- Holds a grinder's cross-feed screw endways at the front of its saddle, so that turning the screw moves the saddle.
- Datum: the screw's axis at the saddle's front face; y to the operator's left, z up.
- Saddle face: y = -85.5 to 117.5, z = -10 to 29.
- Screw: 15 mm journal. Its collar stands 5 mm behind the datum and its dial sleeve 19 mm in front. A 28 x 9 thrust bearing runs against each, with a 0.5 mm shim at the sleeve.
- A 12 mm shaft passes at y = 104, z = 18; its collar runs 15.2 mm in front of the datum.
- A 22 x 10 mm dial pointer lies on top, at z = 29.
- Thrust either way: 50 N on a 125 mm handwheel gives 50 × 62.5 / (7.5 × 0.2), about 2,000 N.
- The screw must run free in a nut fixed to the base.
- Dusty; greased bearings. 300 a year.

The journal turns directly in this plate, so it is milled from GJL-300 bar: greased iron serves as the bearing and needs no bush. The bore is 15.05 mm.

A 28.5 mm seat on each side takes a thrust bearing, 4 mm deep behind and 5.5 mm in front, which leaves a 5.5 mm land between them. The seats are loose, so the journal alone guides the screw.

The saddle's face ends 10 mm below the axis, less than a seat's radius. The plate therefore reaches 19 mm down, which leaves 4.75 mm under the seats.

Two M8 screws sit 19 mm above the axis. A forward thrust pries the plate about the saddle's top edge, below a 1 mm chamfer: 2,000 × 28 / 9 / 2 = 3,100 N a screw, well within an M8. Their 9 mm holes let the plate shift until the feed screw runs free. Then two 6 mm dowels, 106 mm apart, fix that place.

A 13 mm hole clears the shaft.

The model, in FreeCAD:

```python
"""Front plate. The cross screw's axis meets its back face at the origin. The journal runs in the grease of the two thrust bearings."""

import FreeCAD as App
import Part
from FreeCAD import Vector

X = Vector(1, 0, 0)
Z = Vector(0, 0, 1)
ORIGIN = (0, 0, 0)
CLEARANCE = {2.5: 2.9, 3: 3.4, 4: 4.5, 5: 5.5, 6: 6.6, 8: 9, 10: 11, 12: 13}
COUNTERBORE = {4: 8, 5: 9.5, 6: 11, 8: 14}
RIVET_HOLE = (2, 6)
WAY_Z = 101
SADDLE_X, SADDLE_Y, SADDLE_H = (-167, 135), (-101.5, 101.5), 39
SADDLE_TOP = WAY_Z + SADDLE_H
CROSS_Y, CROSS_Z = -16, 111
PLATE_T, PLATE_Z = 15, (92, SADDLE_TOP)
PLATE_SCREW_Y, PLATE_DOWEL_Y, PLATE_SCREW_Z, PLATE_SINK = (-88, 56), (-69, 37), 130, 9
FEED_JOURNAL = 15
FEED_BORE = FEED_JOURNAL + 0.05  # the journal keeps the size of its bearings' seats
THRUST_D = 28
THRUST_H = 9
THRUST_PROUD = 4
THRUST_SEAT = THRUST_D + 0.5  # the journal guides the screw, so the housing washers float and follow their balls
SHIM = (FEED_JOURNAL, 21, 0.5)  # its thickness is picked to take up the end play
THRUST_SINK = THRUST_H + SHIM[2] - THRUST_PROUD
CROSS_COLLAR_X = SADDLE_X[0] + 5
GUIDE_H = 28  # profile rail 15 with square carriages
TABLE_Z = SADDLE_TOP + GUIDE_H
MODULE = 1.5
PINION_TEETH = 34
PINION_R = MODULE * PINION_TEETH / 2
RACK_SIDE = 15
TRAVERSE_Y, TRAVERSE_Z, TRAVERSE_D = 88, TABLE_Z - RACK_SIDE + MODULE - PINION_R, 12
POINTER_SIZE = (22, 10)
POINTER_RIVETS = 15


def length(span):
    return span[1] - span[0]


def about(size, centre=0):
    return centre - size / 2, centre + size / 2


def block(x, y, z):
    return Part.makeBox(length(x), length(y), length(z), Vector(x[0], y[0], z[0]))


def drill(shape, d, places, way, depth):
    for at in places:
        shape = shape.cut(Part.makeCylinder(d / 2, depth, Vector(*at), way))
    return shape


def counterbore(shape, d, places, way, sink, through):
    shape = drill(shape, CLEARANCE[d], places, way, through)
    return drill(shape, COUNTERBORE[d], places, way, sink)


screws = PLATE_SCREW_Z - CROSS_Z
plate = block((-PLATE_T, 0), [y - CROSS_Y for y in SADDLE_Y], [z - CROSS_Z for z in PLATE_Z])
plate = plate.makeChamfer(1, [e for e in plate.Edges if e.BoundBox.XLength > 1])
plate = plate.makeChamfer(0.8, [e for e in plate.Edges if e.BoundBox.XLength < 0.1])
plate = drill(plate, FEED_BORE, [ORIGIN], -X, PLATE_T)
plate = drill(plate, THRUST_SEAT, [ORIGIN], -X, THRUST_H + SADDLE_X[0] - CROSS_COLLAR_X)
plate = drill(plate, THRUST_SEAT, [(-PLATE_T, 0, 0)], X, THRUST_SINK)
plate = counterbore(plate, 8, [(-PLATE_T, y - CROSS_Y, screws) for y in PLATE_SCREW_Y], X, PLATE_SINK, PLATE_T)
plate = drill(plate, 6, [(0, y - CROSS_Y, screws) for y in PLATE_DOWEL_Y], -X, PLATE_T)
plate = drill(plate, TRAVERSE_D + 1, [(0, TRAVERSE_Y - CROSS_Y, TRAVERSE_Z - CROSS_Z)], -X, PLATE_T)
plate = drill(plate, RIVET_HOLE[0], [(POINTER_SIZE[1] / 2 + 1 - PLATE_T, y, SADDLE_TOP - CROSS_Z) for y in about(POINTER_RIVETS)], -Z, RIVET_HOLE[1])

result = plate
Part.show(result)
```
